This is the back plate of a small closed impeller, seven to a coolant pump, 56,000 a year. It carries six curved blades and takes their torque from the shaft.

Datum: shaft axis, seen from the motor side. The shaft is 12 mm with two opposite grooves, 3.2 mm wide, their floors 4.8 mm from the axis. Spacers of 12.2 mm bore and 15 mm outside clamp the plate from both faces with 4 kN; on the impeller farthest from the motor, a journal sleeve of 12.02 mm bore and 15.92 mm outside takes the spacer's place on the motor side. Each blade has two tabs, 1 × 0.5 mm, welded into the plate. The outer tabs lie on a 57.1 mm circle at 60° spacing, one of them 2.2° anticlockwise of a groove. The inner tabs lie on a 40.7 mm circle, 30.5° further on. The blades reach 31.8 mm from the axis.

The pump takes 2.5 N m at 3,500 rpm, shared equally among the impellers, in coolant with fines.

The torque here is small, 2.5 / 7 = 0.36 N m, so a flat blank without a hub is enough. I punch it complete from 1 mm stainless 304 in a compound die, which puts the drive, the rim and the tab holes true to one another.

The bore is 12.1 mm, with two tongues left standing in it, 3 mm wide and reaching in to 4.9 mm radius. They enter the shaft's grooves with 0.1 mm to spare on each side and at the tip. Each carries about 33 N on 0.88 mm² of flank, 38 MPa, even if the clamping gave no help. The spacers press on a 60 mm² ring, 67 MPa at 4 kN.

The outside is 64 mm, just past the blade tips. Twelve 1.2 mm holes locate the blades by both tabs, and the welds close them.

The part in FreeCAD (millimetres):

```python
"""Impeller plate."""

import FreeCAD as App
import Part
from FreeCAD import Vector

IMPELLER_D = 64
PLATE_T = 1
VANES = 6
VANE_T = 0.5
TAB_HOLE = 1.2
TAB_AT = (0.2, 0.8)
BLADE = (14, 25, 80, 58, 5)
SHAFT_D = 12
SPLINE_W = 3.2
SPLINE_R = 4.8

Z = Vector(0, 0, 1)


def tab_holes(vane, count):
    """Where the first count tabs of each vane stand."""
    centre, radius, start, angle, _ = vane
    tabs = [
        Vector(centre, 0, 0) + App.Rotation(Z, start + share * angle).multVec(Vector(radius + VANE_T / 2, 0, 0))
        for share in TAB_AT[:count]
    ]
    return [App.Rotation(Z, 360 * i / VANES).multVec(tab) for tab in tabs for i in range(VANES)]


def spline_hole():
    """Two tongues for the shaft's grooves"""
    hole = Part.makeCylinder(SHAFT_D / 2 + 0.05, PLATE_T)
    width = SPLINE_W - 0.2
    tongue = Part.makeBox(3, width, PLATE_T, Vector(SPLINE_R + 0.1, -width / 2, 0))
    return hole.cut([tongue, tongue.rotated(Vector(0, 0, 0), Z, 180)])


plate = Part.makeCylinder(IMPELLER_D / 2, PLATE_T)
plate = plate.cut(spline_hole())
plate = plate.cut([Part.makeCylinder(TAB_HOLE / 2, PLATE_T, tab) for tab in tab_holes(BLADE, 2)])

result = plate
Part.show(result)
```
